Where a 30 mm cross shaft leaves the robot's hull, this part holds its 30 x 62 x 16 mm ball bearing and a 50 x 62 x 7 mm shaft seal, and also closes and centres a greased worm gear box on the shaft. Measured outward from the robot's middle plane, the hull plate lies from 98 to 110 mm, with a 75 mm bore and four countersunk M6 screws on a 90 mm circle; the box has a 136 mm bore that opens against the plate's inside, its wheel is 130 mm across and ends at 78 mm, and the wheel's 50 mm hub ends at 82 mm. The box's worm, 48 mm across, crosses 80 mm from the shaft's axis and reaches out to 87 mm. The bearing carries 0.6 kN at rest, about 3.4 kN when one wheel takes a 3 g bump, and about 11 kN when the worm gear turns the shaft with its peak of 720 N m, in mud and rain outside; make 200 a year.

Three round things must share one axis: hull bore, bearing and gear box. A single turned piece of 6061-T6 gives that directly.

Its 74.96 mm pilot fills the hull's 75 mm bore and leaves a 6.5 mm wall round the bearing. The bearing and the seal share one bore of 61.98 mm, a light press, open to the outside so that both go in from there. A lip with a 54 mm hole stops the bearing's outer ring and clears the wheel's hub. The gear's 11 kN press the 62 x 16 mm seat with 11 MPa, which 6061-T6 bears easily; they come close to the bearing's own static rating of 11.2 kN.

Behind the plate an 8 mm flange of 135.85 mm fits the box's bore, shuts it and centres it. A smaller 104 mm step behind that gives the four M6 threads 16 mm of length, and still starts at 82 mm, 4 mm clear of the wheel's teeth. It also passes the worm by 10 mm, which a step as wide as the flange would strike. The threads are drilled and tapped on the mill after turning.

CAD program (OpenSCAD, mm):

```openscad
// Swing carrier.

$fn = 192;

LEAD_IN = 0.5;  // chamfer on every turned edge and bore mouth
RUN = 0.04;  // play of a running fit or a pilot, off the shaft
EASY = 0.15;  // the same of a wide pilot with a milled face
TIGHT = 0.02;  // interference of the pressed ring of a rolling bearing
AXLE_BEARING = [30, 62, 16];
HULL_IN = 98;
SIDE_T = 12;
HULL_OUT = HULL_IN + SIDE_T;
CARRIER_Y = 82;
CARRIER_D = 104;
CARRIER_PILOT = 75;
CARRIER_PCD = 90;
HULL_BEARING_Y = 86;
SWING_ROOM = 136;
SWING_LID_T = 8;
BORE = 54;
BOLT = 6;
eps = 0.01;

// Places on a bolt circle.
module ring(pcd, count, z, start = 0) {
    for (k = [0 : count - 1])
        rotate([0, 0, start + 360 * k / count])
            translate([pcd / 2, 0, z])
                children();
}

// Half the section of the turned piece, its edges chamfered.
module half_section() {
    c = LEAD_IN;
    body = CARRIER_D / 2;
    flange = (SWING_ROOM - EASY) / 2;
    flange_y = HULL_IN - SWING_LID_T;
    pilot = (CARRIER_PILOT - RUN) / 2;
    seat = (AXLE_BEARING[1] - TIGHT) / 2;
    bore = BORE / 2;

    polygon([
        // outside
        [body - c, CARRIER_Y], [body, CARRIER_Y + c],
        [body, flange_y],
        [flange - c, flange_y], [flange, flange_y + c],
        [flange, HULL_IN - c], [flange - c, HULL_IN],
        [pilot, HULL_IN],
        [pilot, HULL_OUT - c], [pilot - c, HULL_OUT],
        // inside
        [seat + c, HULL_OUT], [seat, HULL_OUT - c],
        [seat, HULL_BEARING_Y],
        [bore + c, HULL_BEARING_Y], [bore, HULL_BEARING_Y - c],
        [bore, CARRIER_Y + c], [bore + c, CARRIER_Y]
    ]);
}

module carrier() {
    difference() {
        rotate_extrude()
            half_section();
        ring(CARRIER_PCD, 4, CARRIER_Y - eps, 45)
            cylinder(d = BOLT, h = HULL_IN - CARRIER_Y + 2 * eps);
    }
}

carrier();
```
